Needed 1,000 times a year, this nut carries the slide of a milling stand along a left-hand 3/8-20 feed screw, whose axis is the datum. The screw turns in a round channel of 8 mm radius, open at the back of a bed that ends 3 mm behind the axis and is 15.25 mm wide to each side; the slide's ear has its inner face 28.15 mm to the right, with a clear hole for a 10-32 cap screw level with the axis and, 8 mm above and below it, two 10-32 set screws with 2.6 mm points for squaring the nut to the feed screw. A lock lever jams down on the nut's top and is held open by a 3 mm ball on a spring, 2.8 mm across and 8 mm long when fitted, 7.15 mm from the axis at 45° between right and back. The feed load reaches 210 N upwards and 75 N downwards, in oil and swarf.

The nut has to reach from inside the channel, round the back of the bed, to the ear. So it is a barrel of 7.2 mm radius, 0.8 mm clear of the channel, with an arm 6.5 mm thick passing 2.5 mm behind the bed to a pad 9 mm thick. I mill it from brass, which runs well on a steel screw.

It is 22 mm tall, enough for both set screws to meet the pad. At the pad the arm sees 210 N × 18.65 mm, about 7 MPa.

The pad stops 0.5 mm short of the ear, so the set screws can tilt the nut either way while the cap screw draws it on to their points. The feed load needs about 730 N in the cap screw to keep both points seated. The points will mark the brass, which I accept.

A pocket, 3.1 mm across and 10.5 mm deep, holds spring and ball. The thread's start is timed from the top face, because it sets the angle at which the lever jams.

The model, in FreeCAD:

```python
"""Saddle nut."""

import math

import FreeCAD as App
import Part
from FreeCAD import Vector

INCH = 25.4
NO10_D = 4.83
LEAD_D = INCH * 3 / 8
SADDLE_W = 69
EAR_T = INCH / 4
EAR_X = SADDLE_W / 2 - EAR_T
BARREL_R, NUT_H, NUT_BACK, ARM_T, CORNER_R, INSIDE_R = 7.2, 22, 12, 6.5, 1.5, 3.5
ALIGN_GAP = 0.5  # between pad and ear, so that the aligning screws can set the nut either way
PAD_X, PAD_T, PAD_FRONT = EAR_X - ALIGN_GAP, 9, -5.5  # the cap screw draws it on to their points
LEVER_FREE = 45
DETENT_R = 7.15
POCKET_D = 3.1
POCKET_DEPTH = 10.5
POCKET_AT = (
    DETENT_R * math.cos(math.radians(LEVER_FREE)),
    DETENT_R * math.sin(math.radians(LEVER_FREE)),
)


def upright_edges(shape):
    return [e for e in shape.Edges if e.BoundBox.ZLength > NUT_H / 2]


def nut_body():
    arm = NUT_BACK - ARM_T
    barrel = Part.Arc(
        Vector(-BARREL_R, 0, 0), Vector(0, -BARREL_R, 0), Vector(BARREL_R, 0, 0)
    ).toShape()
    outline = Part.makePolygon([
        Vector(BARREL_R, 0, 0),
        Vector(BARREL_R, arm, 0),
        Vector(PAD_X - PAD_T, arm, 0),
        Vector(PAD_X - PAD_T, PAD_FRONT, 0),
        Vector(PAD_X, PAD_FRONT, 0),
        Vector(PAD_X, NUT_BACK, 0),
        Vector(-BARREL_R, NUT_BACK, 0),
        Vector(-BARREL_R, 0, 0),
    ])
    profile = Part.Face(Part.Wire([barrel] + outline.Edges))
    body = profile.extrude(Vector(0, 0, NUT_H))
    body = body.makeFillet(
        INSIDE_R, [e for e in upright_edges(body) if e.CenterOfMass.y > arm - 0.1]
    )
    return body.makeFillet(
        CORNER_R, [e for e in upright_edges(body) if e.CenterOfMass.y < PAD_FRONT + 0.1]
    )


lead_hole = Part.makeCylinder(LEAD_D / 2, NUT_H + 2, Vector(0, 0, -1))
pocket = Part.makeCylinder(
    POCKET_D / 2, POCKET_DEPTH, Vector(*POCKET_AT, NUT_H), Vector(0, 0, -1)
)
screw_hole = Part.makeCylinder(
    NO10_D / 2, PAD_T + INSIDE_R, Vector(PAD_X, 0, NUT_H / 2), Vector(-1, 0, 0)
)

nut = nut_body().cut(lead_hole).cut(pocket).cut(screw_hole)

result = nut
Part.show(result)
```
